This cover closes the idler side of a robot servo's case. Datum: output axis and seam; x toward the lead end, depth from the seam.

- Case: 40 × 20 mm, corners R1.5, centred at x −10; its mouth is recessed 1 mm, over 37.6 × 17.6 mm less corner posts of R2.2 about the case's screws.
- Four 2 mm tapping screws at x −28 and 8, y ±7.75 enter 5.25 mm from the seam.
- A bracket lies on the outer face, depth 11.75. Its four 2 mm screws, at x −28 and −12.5, y ±7.75, enter 4 mm and rarely share 1.9 N·m.
- An idler bush, bore 5.2 mm, turns on the axis outside, kept by a 2.3 × 5 mm tapping screw. It brings 15 N, 6.5 mm from the face.
- Hold a 1 mm circuit board up at the seam.
- Clear a 17 mm motor at x −19.15, ending at depth 7.7; its tags reach 9.3.
- Grip a rubber neck, 6.4 × 3.5 mm, at x 10.
- Indoors; 30,000 yearly.

Screw posts, a pivot and board supports in one piece call for moulding, in PA6-GF30 for stiffness. Walls and floor are 1.2 mm, or 0.8 mm behind the dished outer pocket, with 0.5° of draft.

- The holes at x −28 run right through and serve both screw sets: 5.25 + 4 mm of the 11.75 mm depth leaves 2.5 mm between the tips.
- The bracket's screws, 11 mm from their centre, take 43 N each. Two get bosses 4 mm across that stop 0.25 mm short of the motor's rear.
- The pivot is a 5 mm boss, 2.65 mm high, with a 1.9 mm pilot hole. 15 N at 6.5 mm is 98 N·mm; over a section modulus of 12 mm³ that is 8 MPa.
- Lips at the corners, 0.9 mm high, enter the case's recess with 0.05 mm of slip and locate the cover.
- Four ledges level with the seam carry the board.
- The notch for the rubber is 3.1 mm deep, so closing the case squeezes the neck by 0.4 mm.
- The bevel along the long edges is kept to 0.6 × 0.8 mm, because it runs close to the bracket's screws: at the outer face it leaves 0.7 mm beside their pilot holes. A bevel of 1.2 × 1.6 mm would leave 0.2 mm, which the threads would burst.

The model, in build123d:

```python
"""Bottom cover. z = 0 is the middle of the case: the seam is at z = -8.5, and depth from it runs toward -z."""

import math
from build123d import *

CASE_L, CASE_W, CASE_H, CASE_R = 40, 20, 40.5, 1.5
CASE_X = -10  # the middle of the case, from the output axis
MIDDLE_H = 17
BEVEL_W, BEVEL_H = 0.6, 0.8  # along the covers' long edges; small, to leave a wall beside the bracket's screws
SCREW_SPAN_X, SCREW_SPAN_Y = 36, 15.5
WALL, FLOOR, DRAFT = 1.2, 0.8, 0.5
POST_R, BIG_POST_R, ROOM_R = 2.2, 3.1, 1.3  # corner posts, and the room's corners beside them
BOSS_R = 1.9
PILOT_D = 1.65
RIB, LIP, SLIP, LEAD_IN = 1, 1, 0.05, 0.3
LEDGE_X = (-9.5, 3)
POCKET_D = 8.2
POCKET_DEEP, POCKET_R = 3, 2  # its dished floor
SEAM, FACE = MIDDLE_H / 2, CASE_H / 2
CEILING = FACE - WALL
END_X = CASE_X + CASE_L / 2
ROOM_Y = CASE_W / 2 - WALL
CORNERS = [(CASE_X + i * SCREW_SPAN_X / 2, j * SCREW_SPAN_Y / 2) for i in (-1, 1) for j in (-1, 1)]
IDLER_BOSS_D = 5
IDLER_BOSS_H = 2.65
IDLER_PILOT_D = 1.9
CHEEK_X = CORNERS[0][0] + SCREW_SPAN_Y / 2
BOTTOM_CHEEK_SCREWS = [(CHEEK_X + i * SCREW_SPAN_Y / 2, j * SCREW_SPAN_Y / 2) for i in (-1, 1) for j in (-1, 1)]
END_PLAY = 0.1
RELIEF = 0.2
GROMMET_W = 7.4
GROMMET_T = 4
GROMMET_GROOVE = 0.5
GROMMET_SQUEEZE = 0.4


def level(z):
    return Plane.XY.offset(z)


def disc(z, d, *spots):
    """Circles at height z: on the axis, or at the spots."""
    with BuildSketch(level(z)) as s:
        with Locations(*(spots or [(0, 0)])):
            Circle(d / 2)
    return s.sketch


def pad(z, length, width, *spots):
    """Rectangles at height z."""
    with BuildSketch(level(z)) as s:
        with Locations(*spots):
            Rectangle(length, width)
    return s.sketch


def outline(z):
    """The case's outside."""
    with BuildSketch(level(z)) as s:
        with Locations((CASE_X, 0)):
            RectangleRounded(CASE_L, CASE_W, CASE_R)
    return s.sketch


def room(z, inset=0, post_r=POST_R, corner_r=ROOM_R):
    """The case's inside, between its four corner posts."""
    with BuildSketch(level(z)) as s:
        with Locations((CASE_X, 0)):
            Rectangle(CASE_L - 2 * (WALL + inset), CASE_W - 2 * (WALL + inset))
        with Locations(*CORNERS):
            Circle(post_r + inset, mode=Mode.SUBTRACT)
        fillet(s.vertices(), corner_r - inset)
    return s.sketch


def cover_skin(way):
    """The solid outside of a cover: way is 1 for the top, -1 for the bottom."""
    with BuildPart() as p:
        extrude(outline(way * SEAM), way * (FACE - SEAM), taper=DRAFT)
        with BuildSketch(Plane.YZ.offset(CASE_X)):
            for y in (-CASE_W / 2, CASE_W / 2):
                corners = [(y, way * (FACE - BEVEL_H)), (y, way * FACE), (y - math.copysign(BEVEL_W, y), way * FACE)]
                Polygon(*corners[:: int(math.copysign(1, y * way))], align=None)
        extrude(amount=CASE_L, both=True, mode=Mode.SUBTRACT)
    return p.part


def grommet_notch():
    """It is shallower than the grommet's neck, and narrows toward its floor."""
    with BuildPart() as p:
        extrude(pad(-SEAM, 4 * WALL, GROMMET_W - 2 * GROMMET_GROOVE, (END_X, 0)), GROMMET_GROOVE + GROMMET_SQUEEZE - GROMMET_T, taper=3)
    return p.part


def pocket(side=0, floor=0):
    """The dished pocket in the outer face, grown by the walls given."""
    with BuildPart(mode=Mode.PRIVATE) as p:
        extrude(disc(-FACE, POCKET_D + 2 * side, (CHEEK_X, 0)), POCKET_DEEP + floor, taper=2)
        fillet(p.edges().group_by(Axis.Z)[-1], POCKET_R + floor / 2)
    return p.part


boss_h = POCKET_DEEP + FLOOR  # the bosses stop short of the motor
with BuildPart() as hollow:
    extrude(room(-SEAM, post_r=BIG_POST_R, corner_r=FLOOR), SEAM - CEILING, taper=DRAFT)
    add(pocket(WALL, FLOOR), mode=Mode.SUBTRACT)
    extrude(disc(-FACE, 2 * BOSS_R + RELIEF, *BOTTOM_CHEEK_SCREWS[2:]), boss_h, taper=DRAFT, mode=Mode.SUBTRACT)
    extrude(disc(-FACE, IDLER_BOSS_D), boss_h, taper=DRAFT, mode=Mode.SUBTRACT)
    ledges = [(x, j * ROOM_Y) for x in LEDGE_X for j in (-1, 1)]  # the board lies on them
    extrude(pad(-SEAM, RIB, 2 * FLOOR, *ledges), SEAM - FACE, taper=-DRAFT, mode=Mode.SUBTRACT)
with BuildPart() as lips:
    extrude(room(-SEAM, SLIP), LIP - END_PLAY)
    extrude(disc(-SEAM, 2 * BIG_POST_R, *CORNERS), LIP, mode=Mode.INTERSECT)
with BuildPart() as p:
    add(cover_skin(-1))
    add(hollow.part, mode=Mode.SUBTRACT)
    add(lips.part)
    extrude(disc(-FACE, IDLER_BOSS_D), -IDLER_BOSS_H)
    chamfer(p.edges().group_by(Axis.Z)[0], LEAD_IN)
    extrude(disc(-FACE - IDLER_BOSS_H, IDLER_PILOT_D), IDLER_BOSS_H + boss_h - FLOOR, mode=Mode.SUBTRACT)
    add(pocket(), mode=Mode.SUBTRACT)
    extrude(disc(-FACE, PILOT_D, *CORNERS), FACE - SEAM, mode=Mode.SUBTRACT)
    extrude(disc(-FACE, PILOT_D, *BOTTOM_CHEEK_SCREWS[2:]), boss_h, mode=Mode.SUBTRACT)
    add(grommet_notch(), mode=Mode.SUBTRACT)

result = p.part
```
